The sleeve links the moving electrode of a vacuum capacitor to its drive nut and keeps it on axis over a 9 mm stroke, in oiled air at up to 125 °C. Heights count from the floor of the electrode's socket, 16 mm across and 2 mm deep, where it is brazed at 870 °C. The nut has an M12 × 1 thread from 37 to 50 mm, a flange above 52.5 mm, and lock screws on a 16 mm circle that press down at 51 mm; a 6 mm drive screw reaches down to 29.5 mm. The fixed guide has a 20 mm bore, from 14.8 to 52.5 mm at the lowest position and 9 mm lower at the highest, and just below it a ledge of 17 mm bore, its top at 14.5 mm, which must catch the sleeve if the nut is removed. It pulls up to 300 N, and 3,000 are made yearly.

Guiding decides the outside. A ground diameter of 19.98 mm leaves 0.02 mm play in the bore and runs from 15 to 51 mm. So 36 mm is guided at the lowest position and 28.5 mm at the highest.

Below 15 mm a 15.97 mm stem passes the ledge with 0.5 mm to spare all round and stands in the socket with 0.03 mm play, which keeps the electrode centred. The shoulder between them clears the ledge by 0.5 mm in service and lands on it when the nut is out.

An 11 mm bore runs right through: it clears the screw and is the core size for M12 × 1, tapped 17.5 mm deep. The stem keeps 105 mm² of section, so 300 N gives 2.85 N/mm².

Stainless 304L stands the furnace and won't rust afterwards. The part is turned from bar, nickelled at the brazed end and ground on the slide.

The part in CadQuery (millimetres):

```python
"""Sleeve. The stem stands on z = 0; its shoulder meets the guide's ledge before the electrodes can touch."""

import cadquery as cq

EDGE = 0.3
BRAZE_PLAY, CENTRING_PLAY = 0.1, 0.03  # on the diameter of a brazed seat, and of one that centres an electrode
FILM = BRAZE_PLAY / 2  # filler in a butt joint
CERAMIC_H = 40
UPPER_COLLAR_H = 19
LOWER_COLLAR_H = 12
RING_H = 11
LIP_H = 1
PLATE_T = 4
GUIDE_L = 36
LEDGE_T = 2
CYLINDER_H = 9.2
BASE_T = 3
END_GAP, TRIM = 1.5, 0.5  # from rim to base at full overlap, and how much of it the ledge lets the trim take
LIFT = 4
BUSH_BORE = 20
SLEEVE_D, SLEEVE_BORE, SOCKET_D = BUSH_BORE - 0.02, 11, 16
STEM_D = SOCKET_D - CENTRING_PLAY
NUT_THREAD = 12
NUT_L = 15.5
FLANGE_T = 3.5
SLEEVE_THREAD_L = NUT_L + 2
LOCK_L = 5
Z_LOWER_COLLAR = RING_H + LIP_H + FILM
Z_CERAMIC = Z_LOWER_COLLAR + LOWER_COLLAR_H + FILM
Z_UPPER_COLLAR = Z_CERAMIC + CERAMIC_H + FILM + UPPER_COLLAR_H
Z_TOP = Z_UPPER_COLLAR + FILM + LIP_H
Z_FIXED = RING_H + PLATE_T
Z_MOVING = Z_FIXED + 2 * BASE_T + CYLINDER_H + END_GAP + LIFT
Z_NUT = Z_TOP + LIFT
BELLOWS_L = Z_TOP - PLATE_T - Z_MOVING
SLEEVE_L = Z_NUT + FLANGE_T - LOCK_L - Z_MOVING
STEM_L = BELLOWS_L - GUIDE_L + LEDGE_T + LIFT + TRIM

stem = cq.Workplane("XY").circle(STEM_D / 2).extrude(STEM_L).edges("<Z").chamfer(EDGE)

sleeve = (
    cq.Workplane("XY", origin=(0, 0, STEM_L))
    .circle(SLEEVE_D / 2)
    .extrude(SLEEVE_L - STEM_L)
    .edges("%CIRCLE")
    .chamfer(EDGE)
    .union(stem)
    .faces(">Z")
    .workplane(origin=(0, 0, SLEEVE_L))
    .cboreHole(SLEEVE_BORE, NUT_THREAD, SLEEVE_THREAD_L)
)

result = sleeve
```
